Design the plate that carries the main computer and power electronics in a dry hull tube, 169 inside. Twelve a year.

Origin: the plate's middle, x forward, y to port. It rests on two rails at y ±65, with M4 threads at x ±175, and its underside is 2 above the hull's axis. One disc of the rack ends at x -191, aft of the plate, and another begins at x 207.

Boards stand 8 above the rails' top face, on M3 screws:
- computer: x -175 and -99, y ±23.5
- network switch: x -79.5 and -42.5, y -46.5 and -9.5
- power board: x 59.5, 120 and 180.5, y ±53.5

Cased units sit directly on the plate, on M3 screws through ears 2 thick:
- fan: x -85.5 and -36.5, y 32
- converter: x -27.5 and 45.5, y 0

The load is about 0.5 kg. The converter may give off 8 W. Battery cradles end only 0.5 below the underside. Boards are changed from above.

With 0.5 mm to the cradles, nothing may stick out below, and that decides how the units are fixed. Boards stand on self-clinching standoffs pressed into fourteen 4.2 holes, flush underneath. The two cased units screw into four M3 threads in the plate itself, where a 5 mm screw through a 2 mm ear ends level with the underside.

The thickness of 3 mm gives those threads six turns of 0.5 pitch. It is ample for 0.5 kg between rails 130 apart.

5052-H32 sheet is chosen because it spreads the converter's 8 W and carries it to the rails; a plastic plate would keep it under the case.

The plate is 374 × 150 with corners of 4. At that width its edges still clear the bore by about 9 mm. Outline and the four 4.5 rail holes are laser cut. The holes for standoffs and threads are drilled in a jig, and the plate is left bare.

The model, in build123d:

```python
"""Control tray."""

from collections import namedtuple
from build123d import *

TAIL_X = 352
SECTION_X = 1236
FORWARD_X = 1357
BULKHEAD_X = 1910
CLEAR = {3: 3.4, 4: 4.5, 5: 5.5, 10: 10.5}
SPIGOT = 42
LONG_SPIGOT = 86
SECTION_L = FORWARD_X - SECTION_X
SECTION_END = SECTION_L + SPIGOT
MAIN_RACK_X, FORE_RACK_X = TAIL_X + SPIGOT, BULKHEAD_X - SPIGOT
DISC_T = 10
TOP_RAILS = [(-65, -18), (65, -18)]
BUS_GAP = 10
BRIDGE_T = 6
BUS_SPAN = DISC_T + BUS_GAP + BRIDGE_T
BRIDGES_X = (SECTION_X - LONG_SPIGOT, SECTION_X + SECTION_END)
TRUNKS = {"pack": (40, 6), "supply": (30, 4), "transducer": (20, 4), "charge": (10, 5), "net": (0, 4), "backup": (-10, 4), "release": (-28, 3),
          "heat": (-34, 3), "leak": (-40, 3)}
TRAY_W = 150
TRAY_T = 3
TRAY_SCREW_IN = 12
STANDOFF_D = 4.2
PACK_HOLE_X, PACK_HOLE_Y, PACK_HOLE_D = 1446, 7, 20
Rack = namedtuple("Rack", "x way length pack trays ballast")  # x: seat of its end ring along the hull; way: 1 forward, -1 aft; the rest is measured from that seat, that way
MAIN_RACK = Rack(MAIN_RACK_X, 1, BRIDGES_X[0] - BUS_SPAN - MAIN_RACK_X, 366, ((44, 318), (336, 710)), (62, 162))
FORE_RACK = Rack(FORE_RACK_X, -1, FORE_RACK_X - BUS_SPAN - BRIDGES_X[1], 68, ((18, 442),), ())
RACKS = (MAIN_RACK, FORE_RACK)
Unit = namedtuple("Unit", "x y length width height cased sockets")
TAIL_BOARD = Unit(476, 0, 64, 84, 7, False, {
    "upper": (-24, 8), "starboard": (-24, -24), "lower": (-24, -8), "port": (-24, 24),
    "depth": (-4, 35), "supply": (23, -22), "bus": (24, -6), "driver": (24, 22)})
DRIVER = Unit(565, 36, 80, 44, 24, True, {"motor": (-30, 8), "hall": (-30, -4), "command": (-18, -14), "supply": (30, 0)})
SERVO_CONVERTER = Unit(565, -36, 64, 44, 20, True, {"in": (22, -12), "out": (-22, 0), "out 2": (-8, 12), "out 3": (22, 13)})
CHOPPER = Unit(660, 48, 56, 26, 20, True, {"in": (16, 0), "out": (-16, 0)})
RADIO = Unit(665, 0, 85, 56, 10, False, {"mast": (-28, -8), "whip": (-16, 8), "net": (28, -10), "supply": (18, -21)})
COMPUTER = Unit(780, 0, 85, 56, 18, False, {"supply": (30, 16), "net": (30, -14), "a": (-30, 14), "b": (-30, -14), "c": (12, 22), "d": (12, -22)})
SWITCH = Unit(856, -28, 46, 46, 6, False, {"supply": (12, 10), "computer": (-12, 8), "radio": (-12, -8), "payload": (12, -8)})
FAN = Unit(856, 32, 40, 40, 20, True, {"supply": (12, -14)})
CONVERTER = SERVO_CONVERTER._replace(x=926, y=0)
POWER_BOARD = Unit(1037, 0, 130, 116, 14, False, {
    "pack 1": (58, -20), "charge": (58, TRUNKS["charge"][0]), "pack 2": (58, TRUNKS["pack"][0]),
    "driver": (-58, 32), "instruments": (-58, 0), "servos": (-58, -18), "switch": (-44, -52), "backup": (-33, -52), "radio": (-22, -52),
    "release": (-11, -52), "heat 1": (11, -52), "heat 2": (21, -52), "leak aft": (31, -52), "leak fore": (41, -52), "data": (58, -40)})
PACK_FUSE = Unit(1530, 48, 32, 16, 14, True, {"in": (9, 0), "out": (-9, 0)})
MODEM = Unit(1523, 0, 120, 70, 16, False, {"transducer": (-40, 20), "supply": (46, 6), "serial": (46, -14)})
PAYLOAD_COMPUTER = COMPUTER._replace(x=1636)
INERTIAL_UNIT = Unit(1720, 0, 44, 36, 20, True, {"serial": (-12, 8)})
BACKUP = Unit(1802, 0, 70, 60, 24, True, {"in": (-25, 22), "through": (-25, 12), "modem": (-25, 1), "out": (-25, -10)})
TRAY_UNITS = ((TAIL_BOARD, DRIVER, SERVO_CONVERTER, CHOPPER, RADIO), (COMPUTER, SWITCH, FAN, CONVERTER, POWER_BOARD),
              (PACK_FUSE, MODEM, PAYLOAD_COMPUTER, INERTIAL_UNIT, BACKUP))
TRAYS = [sorted(rack.x + rack.way * u for u in tray) for rack in RACKS for tray in rack.trays]  # from x, to x
EAR = 9
BOARD_HOLE_IN = 4.5


def drilled(places, d, depth):
    with Locations(*places):
        Hole(d / 2, depth)


def both(size):
    return -size / 2, size / 2


def fixings(unit):
    """A unit's screws, from its middle: one in each ear of a case, one in each corner of a board, and two more in the power board's middle."""
    if unit.cased:
        return [(x, 0) for x in both(unit.length + EAR)]
    columns = both(unit.length - 2 * BOARD_HOLE_IN) + ((0,) if unit is POWER_BOARD else ())
    return [(x, y) for x in columns for y in both(unit.width - 2 * BOARD_HOLE_IN)]


def tray_holes(k):
    """Of tray k, from its middle: the holes for the rail screws, for the standoffs, and those tapped M3."""
    middle, length = sum(TRAYS[k]) / 2, TRAYS[k][1] - TRAYS[k][0]
    rails = [(x, y) for x in both(length - 2 * TRAY_SCREW_IN) for y, _ in TOP_RAILS]
    return rails, *[[(unit.x + x - middle, unit.y + y) for unit in TRAY_UNITS[k] if unit.cased == cased for x, y in fixings(unit)] for cased in (False, True)]


def tray_outline(k):
    middle = sum(TRAYS[k]) / 2
    with BuildSketch() as outline:
        Rectangle(TRAYS[k][1] - TRAYS[k][0], TRAY_W)
        fillet(outline.vertices(), 4)
        if PACK_FUSE in TRAY_UNITS[k]:
            with Locations((PACK_HOLE_X - middle, PACK_HOLE_Y)):
                Circle(PACK_HOLE_D / 2, mode=Mode.SUBTRACT)
        with Locations(*tray_holes(k)[0]):
            Circle(CLEAR[4] / 2, mode=Mode.SUBTRACT)
    return outline.sketch


k = 1

_, standoffs, threads = tray_holes(k)
with BuildPart() as tray:
    extrude(tray_outline(k), TRAY_T)
    drilled(standoffs, STANDOFF_D, TRAY_T + 1)
    drilled(threads, 3, TRAY_T + 1)

result = tray.part
```
